Two upright door leaves of a hospital robot stop 24 mm apart when shut, so that their hard edges do not meet. Each carries one of these parts to close its half of the gap.

- The leaf is 1227 mm high. A row of M4 screws runs 24 mm from its edge, at 15.4 mm from its foot and then from 134 to 1184 mm by 150.
- A bar, 20 mm wide and centred on that row, clamps the part against the leaf's outer face.
- The gap's middle is 36 mm from the row. Either leaf may open first.
- A finger caught there must be able to push it aside.
- Wiped daily with disinfectant; opened many times a day.
- 60 a year.

Either leaf may move first, so the two strips must not overlap. Each one ends 0.5 mm short of the gap's middle, 35.5 mm from the screw row, which leaves a 1 mm slit between them.

Silicone sheet stands up to disinfectant and keeps its spring over many openings. At 1.5 mm it hangs straight but gives way to a finger. Beyond the leaf's edge 11.5 mm stands free, and a further 14 mm, between that edge and the bar, rests loosely on the leaf.

On the other side of the row the strip runs on for 9 mm, just inside the bar's edge, so the bar clamps it on both sides of the screws and hides the cut. Nine 4.5 mm holes match the row. The strip is a plain rectangle, 44.5 x 1227 mm, laser cut flat. With no front or back, it fits either leaf.

The part in build123d (millimetres):

```python
"""Door seal, drawn flat. x runs from the screw row, with the gap toward -x; y is the height above the ground, so the leaf's foot lies at y = 379."""

import math
from build123d import *

THICK = 6.35
CLEAR = {3: 3.4, 4: 4.5, 5: 5.5, 6: 6.6, 8: 9, 12: 13}
DECK_Z = 369
DECK_TOP = DECK_Z + THICK
DOOR_PIVOT = (45, 142)
DOOR_BOLT = 9
DOOR_Z = (379, 1606)
DOOR_SEAL_T = 1.5
DOOR_ARM_Z = (DECK_TOP + 3, 1579)
DOOR_TAB = 16
TAB_Z = (DOOR_ARM_Z[0] + DOOR_TAB, DOOR_ARM_Z[1] - DOOR_TAB)
DOOR_ROW = [TAB_Z[0]] + [513 + 150 * k for k in range(8)]
X, Y, Z = Vector(1, 0, 0), Vector(0, 1, 0), Vector(0, 0, 1)
UP = (Align.CENTER, Align.CENTER, Align.MIN)


def outline(corners):
    """A face from corners (x, y) or (x, y, radius)."""
    runs = []
    for k, corner in enumerate(corners):
        p, radius = Vector(corner[:2]), corner[2] if len(corner) > 2 else 0
        a, b = ((Vector(corners[n % len(corners)][:2]) - p).normalized() for n in (k - 1, k + 1))
        half = math.radians(a.get_angle(b)) / 2
        leg = radius / math.tan(half)
        runs.append((p + a * leg, p + (a + b).normalized() * (radius / math.sin(half) - radius), p + b * leg) if radius else (p,))
    edges = []
    for run, after in zip(runs, runs[1:] + runs[:1]):
        edges += [Edge.make_three_point_arc(*run)] if len(run) > 1 else []
        edges += [Edge.make_line(run[-1], after[0])] if (run[-1] - after[0]).length > 1e-6 else []
    face = Face(Wire(edges))
    return face if face.normal_at().Z > 0 else -face


def prism(face, axis, start, end, mode=Mode.ADD):
    """Extrudes a face drawn as (x, y), (y, z) or (x, z) along the third axis."""
    plane = {"z": Plane.XY.offset(start), "x": Plane.YZ.offset(start), "y": Plane.XZ.offset(-start)}[axis]
    return extrude(plane * face, amount=abs(end - start), dir={"x": X, "y": Y, "z": Z}[axis] * math.copysign(1, end - start), mode=mode)


def rect(a0, a1, b0, b1, r=0):
    return outline([(a0, b0, r), (a1, b0, r), (a1, b1, r), (a0, b1, r)])


def at(point, way=Z, across=None):
    """A place whose z points this way."""
    return Location(Plane(Vector(point), x_dir=across or (X if abs(Vector(way).X) < 0.5 else Y).cross(Vector(way)).cross(Vector(way)) * -1, z_dir=way))


def holes(points, way, d, depth):
    """Holes from these points on a face, going this way."""
    with Locations(*[at(p, way) for p in points]):
        Cylinder(d / 2, depth, align=UP, mode=Mode.SUBTRACT)


with BuildPart() as seal:
    prism(rect(DOOR_BOLT + 0.5 - DOOR_PIVOT[0], DOOR_BOLT, *DOOR_Z), "z", 0, DOOR_SEAL_T)
    holes([(0, z, 0) for z in DOOR_ROW], Z, CLEAR[4], DOOR_SEAL_T)

result = seal.part
```
